- Holds a turning hose spigot on the end of a fixed plastic tube.
- Datum: the shoulder on the tube where this part begins. Distances run outward along the axis.
- The tube's stub is 44.4 mm across and ends at 16 mm. Two opposite pads on it, 44.9 mm across, surround blind screw holes at 7 mm.
- Two 2.9 × 13 mm tapping screws go in there. Their 5.5 mm heads must seat at radius 25.4 mm.
- A 1.5 mm washer lies on the stub. On it turns the spigot's shoulder, 43.2 mm across, from 17.5 to 20.1 mm; its stem is 34.6 mm across there and tapers to 34.3 mm at 32 mm.
- The hose cuff needs the stem from 32 mm on.
- Pull on the hose: 100 N. The spigot must always turn freely, in chlorinated water and sun.
- 50,000 a year.

The spigot must stay captive yet free, so the collar traps its shoulder under an inner face at 20.6 mm, 0.5 mm clear. Above that face a 35.2 to 35.4 mm bore guides the stem with about 0.4 mm play a side. The collar ends at 30 mm, short of the hose cuff.

The 100 N pull reaches the tube through two screws. Each bears with 50 N on a wall 2.9 mm thick: 50 / (2.9 × 2.9) ≈ 6 MPa, which PP carries easily. The bore is about 45 mm there and rests on the tube's pads, so tightening doesn't pull the collar oval and bind the spigot.

Each screw head seats in a recess 1.2 mm deep within a raised eye. A flange 67 mm across surrounds the collar. The piece is injection moulded in UV-stabilised PP, as plain PP turns brittle in the sun; its mould parts under the flange, and two small slides form the screw holes with their recesses.

The part in CadQuery (millimetres):

```python
"""Swivel collar."""

import math
import cadquery as cq

DRAFT = math.tan(math.radians(1))
TOP_R = 22
RIM_S = 401
RIM_T = 3
STUB_S = 420
STUB_R = 22.2
COLLAR_R, FLANGE_S, FLANGE_T, FLANGE_R, STEP_S, BUSH_S, BUSH_R = 25, 419, 3, 33.5, 428, 434, 20
SCREW_S = 411
SCREW_X = 25.4
SCREW_D = 2.9
EYE_R, EYE_BORE, EYE_H = 4.2, 3, 1.2
WASHER_T = 1.5
JOURNAL_T = 2.6
SPIGOT_R = 17.3
COLLAR_S, SPIGOT_S = RIM_S + RIM_T, STUB_S + WASHER_T
RACE_S = SPIGOT_S + JOURNAL_T + 0.5


def turned(profile, zero=0, rounds=()):
    """A solid of revolution about z from its corners (r, z + zero); rounds: (corner, radius)."""
    corners = [(r, z - zero) for r, z in profile]
    section = cq.Sketch().polygon(corners + corners[:1])
    for corner, radius in rounds:
        section = section.reset().vertices(cq.selectors.NearestToPointSelector((*corners[corner], 0))).fillet(radius)
    return cq.Workplane("XZ").placeSketch(section.reset()).revolve(360, (0, 0, 0), (0, 1, 0))


def screw_hole(side, reach=EYE_H + 1):
    """A swivel screw's clearance hole in the collar, and the recess for its head."""
    hole, inside = SCREW_D / 2 + 0.15, TOP_R - 1 - SCREW_X
    return (
        turned([(0, inside), (hole, inside), (hole, 0), (EYE_BORE, 0), (EYE_BORE + reach * DRAFT, reach), (0, reach)])
        .rotate((0, 0, 0), (0, 1, 0), side * 90)
        .translate((side * SCREW_X, 0, SCREW_S - COLLAR_S))
    )


def eye():
    """The raised eye round the right screw's head."""
    z, top = SCREW_S - COLLAR_S, FLANGE_S - COLLAR_S + 1
    pad = (
        cq.Workplane("YZ", origin=(COLLAR_R - 1.5, 0, 0))
        .moveTo(-EYE_R, z)
        .threePointArc((0, z - EYE_R), (EYE_R, z))
        .lineTo(EYE_R + 0.3, top)
        .lineTo(-EYE_R - 0.3, top)
        .close()
        .extrude(EYE_R)
    )
    front = cq.Plane(origin=(SCREW_X + EYE_H, 0, z), xDir=(0, 1, 0), normal=(1, 0, -DRAFT))
    return pad.cut(cq.Workplane(front).rect(40, 40).extrude(10))


seat, bush = STUB_R + 0.15, SPIGOT_R + 0.3
collar = turned(
    [(seat + 0.8, COLLAR_S), (COLLAR_R - 0.2, COLLAR_S), (COLLAR_R, FLANGE_S), (FLANGE_R, FLANGE_S), (FLANGE_R - 0.1, FLANGE_S + FLANGE_T), (COLLAR_R, FLANGE_S + FLANGE_T), (COLLAR_R - 0.2, STEP_S - 1),
     (BUSH_R, STEP_S - 1), (BUSH_R - 0.2, BUSH_S), (bush, BUSH_S), (bush + 0.1, RACE_S + 0.4), (bush + 0.5, RACE_S), (seat, RACE_S), (seat + 0.22, COLLAR_S + 0.6)],
    COLLAR_S, [(2, 1), (4, 1.5), (5, 1), (6, 1.5), (7, 0.8), (8, 1)])
collar = collar.union(eye()).union(eye().mirror("YZ"))
collar = collar.cut(screw_hole(1)).cut(screw_hole(-1))

result = collar
```
